This plate joins a levelling foot to the rear leg of a welded steel bench, and sets the foot back so that the machine is harder to tip.

- Datum: the leg's axis, and the floor.
- Leg: 30 x 30 mm square steel tube, cut off square 26 mm above the floor.
- Foot: M8 stem, its axis 40 mm behind the leg's. The pad is 10 mm high, and a 6.8 mm lock nut goes between pad and plate.
- Worst load: 460 N up through the foot, when a loaded machine is about to tip backward on its two rear feet.
- The plate should not stick out sideways past the leg.
- Indoor floor, wiped wet at times.
- 400 a year.

The foot pushes up 40 mm behind the leg's axis, so the plate is a short cantilever from the leg's rear face, with a lever of 25 mm.

I make it 30 mm wide, flush with the leg, and 8 mm thick. The stress at the leg is 460 x 25 / (30 x 8² / 6) = 36 MPa. Pad, nut and plate add up to 24.8 mm, which fits under the leg with 1.2 mm left for levelling down. Eight millimetres also gives the M8 thread six full turns, so no weld nut is needed.

The plate is 70 mm long: it covers the whole end of the tube and runs 15 mm past the foot's axis. It is laser cut from S235, with 2 mm corners, then drilled and tapped, tumbled, and welded on. The thread is masked when the frame is powder coated.

The part in OpenSCAD (millimetres):

```openscad
// Rear foot plate. Its origin lies on the foot's axis at the plate's underside, 18 mm above the floor; the leg's axis is at y = -40.

$fn = 96;

TUBE = 30;
TUBE_R = 2;
FOOT_PLATE_T = 8;
REAR_FOOT_BACK = 40;  // the rear feet stand behind their legs: the machine's top beam, 1.2 m up, takes a push of 150 N before the front feet lift

eps = 0.01;

module pad(size, radius) {
    offset(r = radius)
        square([size[0] - 2 * radius, size[1] - 2 * radius], center = true);
}

module rear_foot_plate() {
    difference() {
        linear_extrude(FOOT_PLATE_T)
            translate([0, -REAR_FOOT_BACK / 2])
                pad([TUBE, TUBE + REAR_FOOT_BACK], TUBE_R);
        translate([0, 0, -eps])
            cylinder(d = 8, h = FOOT_PLATE_T + 2 * eps);  // M8
    }
}

rear_foot_plate();
```
